Please design the hood round the brake lever of a towed cart. It hangs from the cart's handle, a 28 mm steel tube, and carries the lever's fittings.

Datum: the handle's axis; x across, y toward the load, z up; mm. The moving parts fill y -11 to 82 and z -90 to -9. Steel side plates close the ends; their outer faces are at x ±125.

- Above, at z 14: a magnet on an M5 screw at (0, 36), pulled down with 160 N; a switch on M4 screws at x 65 and 105, y 36.
- Ahead: a stop on an M5 screw at x 0, z -77.
- Below: M6 cable adjusters at x ±26 and ±50, y 46, pushing up with 220 N in all; an actuator with an M16 neck at (-85, 13), pushing down with 200 N.

The lever, magnet, switch, stop and all inner nuts go in from the load's side. Three a year, indoors.

One strip of sheet can be roof, front, floor and rear lip, so the magnet's and cables' forces meet in a single piece. I cut it from 1.52 mm S235, which welds to the handle and the side plates, and make it 250 mm wide to meet the plates' outer faces.

Inside it runs from y -14 to 86 and from z -98 to 14, clear of the moving parts. All three bends have a 14 mm inside radius, the handle's own, so the sheet lies round the tube at the top front corner. Bends of that size need a radius punch.

The roof stops at y 70 and the lip rises only to z -66. The side toward the load stays open between them, and magnet, lever and nuts go in there. The lip stiffens the floor's free edge.

The screw holes have normal clearance: 5.5 mm for M5, 4.5 for M4 and 6.6 for M6. The hole for the actuator's M16 neck is closer, 16.5 mm where 17.5 is normal.

The part in CadQuery (millimetres):

```python
"""Brake cover. The hood over the brake lever; the origin is the handle's axis."""

from math import radians, sin
import cadquery as cq

T15 = 1.52
CLEAR = {3: 3.4, 3.5: 4, 4: 4.5, 4.2: 4.8, 4.8: 5.5, 5: 5.5, 6: 6.6, 8: 9}  # clearance holes
GRIP_D = 28
HOOD_X, HOOD_BACK, HOOD_FLOOR = 125, 86, -98
BRAKE_BAR_D = 10
BRAKE_BAR_AT = (4, -36)
BRAKE_REACH = 60
BRAKE_SWING = 30
BRAKE_STOP_D = 12
BRAKE_STOP_Z = BRAKE_BAR_AT[1] - BRAKE_REACH * sin(radians(BRAKE_SWING)) - (BRAKE_BAR_D + BRAKE_STOP_D) / 2
MAGNET_Y = 36
WIRE_X, WIRE_Y = (50, 26), 46  # to the front and the rear castors; their nipples lie between the magnet and the switch
WIRE_SPOTS = [(s * x, WIRE_Y) for s in (1, -1) for x in WIRE_X]
LIFTER_AT = (-85, 13)
LEVER_SWITCH_X = 85
PAIR_HOLES = [(-20, 0), (20, 0)]

HOOD_R = GRIP_D / 2

r = HOOD_R
outer = r + T15

hood = (
    cq.Workplane("YZ")
    # inside face
    .moveTo(HOOD_BACK, HOOD_FLOOR + 32)
    .lineTo(HOOD_BACK, HOOD_FLOOR + r)
    .tangentArcPoint((-r, -r))
    .lineTo(0, HOOD_FLOOR)
    .tangentArcPoint((-r, r))
    .lineTo(-r, 0)
    .tangentArcPoint((r, r))
    .lineTo(HOOD_BACK - 16, r)
    # outside face
    .lineTo(HOOD_BACK - 16, outer)
    .lineTo(0, outer)
    .tangentArcPoint((-outer, -outer))
    .lineTo(-outer, HOOD_FLOOR + r)
    .tangentArcPoint((outer, -outer))
    .lineTo(HOOD_BACK - r, HOOD_FLOOR - T15)
    .tangentArcPoint((outer, outer))
    .lineTo(HOOD_BACK + T15, HOOD_FLOOR + 32)
    .close()
    .extrude(HOOD_X, both=True)
)


def holes(spots, d, plane, offset):
    """Cutters through one thickness of the sheet."""
    return cq.Workplane(plane).workplane(offset=offset).pushPoints(spots).circle(d / 2).extrude(T15)


result = (
    hood
    .cut(holes([(0, MAGNET_Y)], CLEAR[5], "XY", r))
    .cut(holes([(0, BRAKE_STOP_Z)], CLEAR[5], "XZ", r))
    .cut(holes([(LEVER_SWITCH_X + x, MAGNET_Y) for x, _ in PAIR_HOLES], CLEAR[4], "XY", r))
    .cut(holes(WIRE_SPOTS, CLEAR[6], "XY", HOOD_FLOOR - T15))
    .cut(holes([LIFTER_AT], 16.5, "XY", HOOD_FLOOR - T15))
)
```
